This pin joins a crank to a sprung push rod in a breaker. The crank has two plates, each 8 mm thick, with inner faces 30 mm apart. Between them lies a sleeve 29.6 mm wide, and inside the sleeve a slotted rod 22 mm across, along whose slot the pin slides 10 mm at each closing. The spring loads the pin with 1.7 kN; on opening, the end of the slot strikes it with about 3.5 kN. The crank turns 36° on it. Fitters must be able to draw the pin with hand tools. All holes are reamed to suit and zinc plated 8 µm thick. Three per breaker, 1,200 a year.

The blow from the slot sets the size. It comes through the 22 mm rod in the middle and leaves through the plates, which bends the pin with about 24 N m. At 12 mm that is roughly 140 MPa, comfortable for C45. Because the slot slides and strikes on it, the pin is hardened and ground after turning.

I finish it at 11.92 mm for 12 mm holes: zinc on both pin and hole takes up 0.03 mm, and about 0.05 mm stays as running play. One end has a head 16 mm across and 3 mm thick. Past the 46 mm grip a groove 9 mm across takes a slide-on clip, which comes off with pliers. The pin itself stays stuck: even with the breaker open, the spring pinches it between sleeve and slot end with about 1.2 kN, and at a friction of 0.15 on both sides that holds it with some 350 N. That is too much for pliers on the flat head, and on the outer poles a frame plate stands 32 mm behind the clip end, which leaves no room for hammer and drift. So as drawn the pin misses the need to be drawn with hand tools. Its head must get an M6 thread, 12 mm deep and cut before hardening; a threaded rod and nut then draw the pin into a piece of tube set against the crank plate.

The part in build123d (millimetres):

```python
"""Crank pin."""

import math
from build123d import *

RUN = 0.05
PRESS = 0.02
PLATED = 0.08  # a running fit with room for 8 um of zinc on pin and eye
FORK_GAP = 30
FORK_T = 8


def outline(*corners):
    """A polygon. A corner is a point, (u, v), or, if it is rounded, (point, radius) or (u, v, radius)."""
    corners = [(c, 0) if isinstance(c, Vector) else c if isinstance(c[0], Vector) else (Vector(*c[:2]), sum(c[2:])) for c in corners]
    turns = []
    for k, (point, radius) in enumerate(corners):
        back, ahead = ((corners[n % len(corners)][0] - point).normalized() for n in (k - 1, k + 1))
        half = math.radians(back.get_angle(ahead)) / 2
        leg, crown = radius / math.tan(half), radius / math.sin(half) - radius
        turns.append([point + back * leg, point + (back + ahead).normalized() * crown, point + ahead * leg] if radius else [point])
    return closed(turns)


def closed(turns):
    """The face inside a chain of corners and three-point arcs that straight lines join."""
    arcs = [Edge.make_three_point_arc(*turn) for turn in turns if len(turn) == 3]
    lines = [Edge.make_line(a[-1], b[0]) for a, b in zip(turns, turns[1:] + turns[:1]) if (a[-1] - b[0]).length > 1e-6]
    with BuildSketch() as sketch:
        make_face(arcs + lines)
    return sketch.sketch


def turn(*profile, mode=Mode.ADD):
    """Revolves corners (radius, z) about z."""
    revolve(Plane.XZ * outline(*profile), Axis.Z, mode=mode)


def shaft(start, *steps, lead=0.5):
    """A stepped shaft along z; a step is (diameter, where it ends). lead is the chamfer of both ends, or one for each."""
    corners = []
    for (d, end), begin in zip(steps, [start] + [s[1] for s in steps]):
        corners += [(d / 2, begin), (d / 2, end)]
    (r0, z0), (r1, z1), (first, last) = corners[0], corners[-1], lead if isinstance(lead, tuple) else (lead, lead)
    turn((0, z0), (r0 - first, z0), (r0, z0 + first), *corners[1:-1], (r1, z1 - last), (r1 - last, z1), (0, z1))


CLIP = {8: (6, 12, 0.7), 10: (8, 16, 1), 12: (9, 24, 1), 14: (10, 20, 1.2), 16: (12, 23, 1.3)}  # by pin: groove, outside, thickness


def clip_groove(d, grip, play=RUN):
    """Steps of a pin: its shank through the grip, and the groove for its clip."""
    groove, _, clip = CLIP[d]
    return (d - play, grip + 0.2), (groove, grip + 0.25 + clip)


d = 12
grip = FORK_GAP + 2 * FORK_T
tight = 0

with BuildPart() as part:
    shaft(-3, (d + 4, 0), *[(d + PRESS, tight)] * bool(tight), *clip_groove(d, grip, PLATED), (d - PLATED, grip + 3 + CLIP[d][2]))

result = part.part
```
